This part holds a small diaphragm air pump in a plastic tray and keeps its vibration out of the case. Datum: the motor's axis, x measured from the pump head's face.
- Motor: 32 mm across, from x −48 to 0. The head beyond it is 38 across. The pump weighs 148 g and runs up to 3 s at a time.
- Two tray bosses, 6 mm across, at x −20 and 26 mm to each side; their tops are 11.9 below the axis.
- Ribs round these bosses end 14.5 below the axis.
- Two more ribs, at x −27.5 and −12.5, end 19 below the axis.
- A screw with a 9 mm washer closes on each boss.
- The motor's terminals, at x −48, stay free.
- 10,000 a year.

Nothing hard may bridge motor and tray, so the whole mount is one piece of compression-moulded rubber: a ring with two ears.

The ring's bore is 31.2 mm, 0.8 under the motor, so it grips without a clamp. Stretched over the motor, its wall is about 3.3 mm, so it presses lightly on the ribs 19 mm below the axis, which carry the weight. At 30 mm long, it lies between x −35 and −5, clear of head and terminals.

The ears are 3 mm thick and sit on the upper ribs. Bosses pass through their 6 mm holes and stand 2.6 mm above the ribs, so a washer squeezes the rubber by 0.4 mm and then stops on plastic. The screw stays tight even if the rubber relaxes, and the pump still touches only rubber. The holes run square to the ring's axis, so the mould has slides for them.

The model, in build123d:

```python
"""Pump sleeve. A rubber ring round the pump's motor, along x, with two ears.

The origin is on the motor's axis in the middle of the ring, which is x = -20 in the brief.
"""

from build123d import *

BOSS_D = 6
MOTOR_D = 32
SLEEVE_L = 30
SLEEVE_WALL = 3
SLEEVE_EAR = 26
SLEEVE_SEAT = 14.5
SLEEVE_BORE = 31.2

with BuildPart() as sleeve:
    with BuildSketch(Plane.YZ):
        Circle(MOTOR_D / 2 + SLEEVE_WALL)
        with Locations((0, SLEEVE_WALL / 2 - SLEEVE_SEAT)):
            RectangleRounded(2 * SLEEVE_EAR + 14, SLEEVE_WALL, 1)
        Circle(SLEEVE_BORE / 2, mode=Mode.SUBTRACT)
    extrude(amount=SLEEVE_L / 2, both=True)
    with Locations((0, -SLEEVE_EAR, -SLEEVE_SEAT), (0, SLEEVE_EAR, -SLEEVE_SEAT)):
        Cylinder(BOSS_D / 2, 2 * SLEEVE_WALL, mode=Mode.SUBTRACT)

result = sleeve.part
```
